- Job: carries one end of two moving gantries over the conveyor of a placement machine. 600 a year.
- Datum: machine centre, floor. X points outward, Y along the gantries' travel.
- Base: top at z 750, with a locating shoulder at x 600; M12 threads at x 545, y ±470, ±585, ±810.
- Rail, 23 wide, 1,700 long: seat z 1,050, axis x 485, pushed against an edge on its inner side.
- Magnet track, 80 wide, 1,440 long: seat z 1,045, axis x 555, middle y -100.
- Scale: on a face at x 460, z 1,040.
- Buffer block: two M10 at x 525 and 585, y -862; 5.2 kN along Y at z 1,100.
- Conveyor housing: passes between faces at y ±400, up to z 935; M6 at x 575, z 800 and 920.
- Outer face x 600: M6 for a cable tray at y -705 and -205, z 1,015; M8 for covers at y ±458, z 945.
- Gantry: about 45 kg; placement within 60 µm.

Stiffness and damping matter more than weight here, so it is grey iron: a girder on two legs in one piece. It is sand cast with its back down. Every pocket opens toward the machine's inside, so no cores are needed. After stress relief the seats are milled.

The girder is 140 deep and about 100 high. Six pockets, 50 high, leave a 52 mm back and 25 mm flanges. Its second moment is about (140 x 100³ - 88 x 50³)/12 = 10.8e6 mm⁴. With the whole 45 kg in the middle of the 800 opening, it sags 441 x 800³/(48 x 120,000 x 10.8e6) = 0.004 mm, small against 60 µm.

A shoulder 3 high lines up the rail. The track's seat is 5 lower. The legs are 95 deep, with 22 webs and feet 30 thick under the six M12 screws. The outer face bears on the base's shoulder, which sets the frame in X without dowels.

The part in CadQuery (millimetres):

```python
"""Side frame."""

import math
import cadquery as cq

RAIL_25 = dict(wide=23, top=40)
RAIL_SHOULDER = 3
TRACK_W = 80
MOTOR_H = 45
BED_X = 585
BED_Z = 750
STOCK = 5
HORN_X = (505, BED_X)
HORN_Y = 880
FRAME_X, GIRDER_X, GIRDER_Z, FRAME_WEB, FRAME_FOOT, GATE_Y = 600, 460, (950, 1050), 22, 30, 400
FRAME_BOLT_X = 545
FRAME_POCKETS = ((425, 630), (650, 855))
Y_RAIL_X = 485
Y_TRACK_X = 555
SADDLE_Z = GIRDER_Z[1] + RAIL_25["top"]
Y_TRACK_Z = SADDLE_Z - MOTOR_H


def about(centre, size):
    return centre - size / 2, centre + size / 2


def span(size):
    """A size lies about zero; a pair of ends is put in order."""
    return tuple(sorted(size)) if isinstance(size, (tuple, list)) else about(0, size)


def inset(ends, by):
    return span(ends)[0] + by, span(ends)[1] - by


def row(centre, pitch, count):
    return [centre + pitch * (k - (count - 1) / 2) for k in range(count)]


def lump(y, z, start, end, radius, draft=1, tip=0):
    """A block of a casting, which narrows from start to end by its draft; tip rounds the far edges."""
    taper = abs(end - start) * math.tan(math.radians(draft))
    (y0, y1), (z0, z1) = span(y), span(z)
    solid = (
        cq.Workplane("YZ", origin=(start, (y0 + y1) / 2, (z0 + z1) / 2))
        .rect(y1 - y0, z1 - z0)
        .workplane(offset=end - start)
        .rect(y1 - y0 - 2 * taper, z1 - z0 - 2 * taper)
        .loft(ruled=True)
        .edges("not(<X or >X)")
        .fillet(radius)
    )
    if tip:
        solid = solid.faces(">X" if end > start else "<X").edges().fillet(tip)
    return solid


def machined(piece, faces):
    """Takes the stock off a casting: each face is the spans of the cut, and a cutter's radius if it is a pocket."""
    for x, y, z, *radius in faces:
        (x0, x1), (y0, y1), (z0, z1) = span(x), span(y), span(z)
        cutter = cq.Workplane(origin=(x0, y0, z0)).box(x1 - x0, y1 - y0, z1 - z0, centered=False)
        if radius:
            cutter = cutter.edges("|X").fillet(radius[0])
        piece = piece.cut(cutter)
    return piece


def side_frame_casting():
    """A ribbed girder on two legs, which bridges the conveyor."""
    back = FRAME_X + STOCK
    casting = lump(2 * HORN_Y, (GIRDER_Z[0], GIRDER_Z[1] + RAIL_SHOULDER + STOCK + 2), back, GIRDER_X - STOCK, 8)
    for side in (1, -1):
        casting = casting.union(
            lump((side * (GATE_Y - STOCK), side * (HORN_Y - 4)), (BED_Z - STOCK - 1, GIRDER_Z[0] + 20), back, HORN_X[0], 3)
        )
        for ends in FRAME_POCKETS:
            casting = casting.cut(
                lump([side * y for y in ends], (BED_Z + FRAME_FOOT + 2, GIRDER_Z[0] - 8), HORN_X[0] - 1, FRAME_X - FRAME_WEB, 16, 2, 8)
            )
    for y in row(0, 287, 6):
        casting = casting.cut(lump(about(y, 265), inset(GIRDER_Z, 25), GIRDER_X - STOCK - 1, 548, 12, 2, 8))
    return casting


def side_frame_faces():
    across, along = (GIRDER_X - 20, FRAME_X + 20), span(2 * HORN_Y + 40)
    faces = [
        (across, along, (GIRDER_Z[1] + RAIL_SHOULDER, 1100)),
        (across, along, (700, BED_Z)),
        ((Y_RAIL_X - RAIL_25["wide"] / 2, across[1]), along, (GIRDER_Z[1], 1100)),  # seat of the rail
        ((Y_TRACK_X - TRACK_W / 2 - 0.5, across[1]), along, (Y_TRACK_Z, 1100)),  # seat of the magnet track
        ((FRAME_X, across[1]), along, (700, 1100)),
        ((across[0], GIRDER_X), along, (700, 1100)),
    ]
    for side in (1, -1):
        faces.append(((HORN_X[0] - 5, across[1]), (side * (GATE_Y - 50), side * GATE_Y), (700, GIRDER_Z[0] - 2), 10))
        for ends in FRAME_POCKETS:
            faces.append(
                ((across[0], FRAME_BOLT_X + 15), [side * y for y in inset(ends, 20)], (BED_Z + FRAME_FOOT, 830), 10)
            )
    return faces


result = machined(side_frame_casting(), side_frame_faces())
```
